Each leg of a 27.5 kg spraying drone needs a shoe under the body. Datum: the point where the leg's axis meets the body's flat underside.

The leg is an aluminium tube, 18 mm outside and 14 inside, cut square. It leans outboard by 20° from plumb, and its foot is 165 mm further out than the datum. The body's plate is 2 mm laminate. It has 4.5 mm holes 13 mm inboard and outboard and 12.5 mm to each side, for M4 x 8 screws from above. At the plate, stay within 23 mm inboard and outboard and 19 mm sideways, as screw heads and a grommet lie beyond.

In flight the full tank and the batteries, about 18 kg, hang on the four legs. The liquid lies forward, so each front leg is pulled down out of its shoe with about 60 N, and each rear leg with less. A hard landing puts 200 N upward on each foot. The leg must not creep up into its seat, and must come out for replacement. Mud and spray reach the shoe. 800 a year.

Leg clamp and foot plate share one outline along the leg, so I extrude it in 6061-T6, saw the top at 20° to lie flat on the plate, and mill the foot's wings off the lower part. At 800 a year that saves most of the milling from solid.

The profile has a 15 mm core. I bore it to 18.1 mm from below and stop 8 mm short of the datum. The leg stands on that shoulder, so a landing's thrust bypasses the clamp; its bending does not. The clamp is a ring, 25 mm across, with a 1.6 mm slit; two M3 screws close it, each in its own ear, so that each grips by itself. In flight this grip alone holds the leg: at a friction of 0.15, the lower screw drawn to 1.5 kN gives 2 x 0.15 x 1500 = 450 N, seven times the pull on a front leg.

The foot's moment is 200 x 165 = 33 N m. Over the 38 mm of bore, that presses the leg outboard at the mouth with about 0.9 kN, which spreads the slit with about 0.3 kN, against the lower screw's 1.5 kN. The flat top is 41 mm long from inboard to outboard, which puts about 1 kN on the two far M4 screws together. Their threads are 7 mm deep. The laminate around them bends under this load, and needs a drop test.

The model, in CadQuery:

```python
"""Leg shoe. The origin is where the leg's axis meets the belly; z runs up along the leg, 20 degrees from plumb, and x points outboard. The top is mitred to lie flat. A landing's thrust goes through the shoulder, its bending through the clamp."""

import cadquery as cq

LEG_D = 18
SPLAY = 20
LEG_SHORT = 8
LEG_SEAT, LEG_LEAD_IN, SHOE_CORE = LEG_D + 0.1, 0.6, 15   # bored, for tube as drawn and anodised; the leg stands on a shoulder in its shoe
SHOE_THREAD = 7
RING_D, PINCH_X, PINCH_W, PINCH_SLIT, PINCH_END, PINCH_NOTCH = 25, 15.7, 12, 1.6, 19.5, (13, 7)
SHOE, SHOE_L, SHOE_FLANGE, SHOE_SCREWS, SHOE_PINCH = (39, 34), 46, 16, [(x, y) for x in (-13, 13) for y in (-12.5, 12.5)], (-24, -39)
CLEAR = {3: 3.4, 4: 4.5, 5: 5.5, 6: 6.6}
CORE = {3: 2.5, 4: 3.3, 5: 4.2, 6: 5, 8: 6.8, 10: 8.5}
PITCH = {3: 0.5, 4: 0.7, 5: 0.8, 6: 1, 8: 1.25, 10: 1.5}


def tapped(plane, points, m, depth):
    """A blind thread, with its core hole three pitches deeper."""
    thread = cq.Workplane(plane).pushPoints(points).circle(m / 2).extrude(-depth)
    core = cq.Workplane(plane).pushPoints(points).circle(CORE[m] / 2).extrude(-(depth + 3 * PITCH[m]))
    return thread.union(core)


def pinch_ring():
    """A clamp on a leg, with the ears for its screws, before it is bored and slit."""
    ears = (
        cq.Workplane("XY")
        .center(PINCH_END / 2, 0)
        .rect(PINCH_END, PINCH_W)
        .extrude(-SHOE_L)
        .edges("|Z and >X")
        .fillet(1)
    )
    return (
        cq.Workplane("XY")
        .circle(RING_D / 2)
        .extrude(-SHOE_L)
        .union(ears)
        .edges("|Z")
        .edges(cq.selectors.BoxSelector((5, -PINCH_W, -SHOE_L), (RING_D / 2 - 0.1, PINCH_W, 0)))
        .fillet(3.2)
    )


def pinch_holes(stations, far):
    """Two screws across the slit, each in an ear of its own."""
    points = [(PINCH_X, z) for z in stations]
    near_side = cq.Workplane("XZ").pushPoints(points).circle(CLEAR[3] / 2).extrude(PINCH_W)
    far_side = cq.Workplane("XZ").pushPoints(points).circle(far / 2).extrude(-PINCH_W)
    notch = (
        cq.Workplane("XZ")
        .center(PINCH_NOTCH[0] + 10, sum(stations) / 2)
        .slot2D(20, PINCH_NOTCH[1])
        .extrude(PINCH_W, both=True)
    )
    return near_side.union(far_side).union(notch)


def leg_seat(mouth, floor):
    """The bore for a leg between two stations, with a lead-in at its mouth."""
    return (
        cq.Workplane("XZ")
        .polyline([
            (0, mouth),
            (LEG_SEAT / 2 + LEG_LEAD_IN, mouth),
            (LEG_SEAT / 2, mouth + LEG_LEAD_IN),
            (LEG_SEAT / 2, floor),
            (0, floor),
        ])
        .close()
        .revolve(360, (0, 0, 0), (0, 1, 0))
    )


LEVEL = cq.Workplane("XY").transformed(rotate=(0, SPLAY, 0)).plane          # level axes, seen from a leg

flange = cq.Workplane("XY").box(*SHOE, 2 * SHOE_FLANGE).edges("|Z").fillet(1)
core = cq.Workplane("XY").circle(SHOE_CORE / 2).extrude(2 * SHOE_L, both=True)
slit = cq.Workplane("XY").box(40, PINCH_SLIT, 4 * SHOE_L, centered=(False, True, True))
above = cq.Workplane(LEVEL).rect(4 * SHOE[0], 4 * SHOE[1]).extrude(2 * SHOE_L)

result = (
    pinch_ring()
    .union(flange)
    .cut(core)
    .cut(slit)
    .cut(leg_seat(-SHOE_L, -LEG_SHORT))
    .cut(above)
    .cut(pinch_holes(SHOE_PINCH, 3))
    .cut(tapped(LEVEL, SHOE_SCREWS, 4, SHOE_THREAD))
)
```
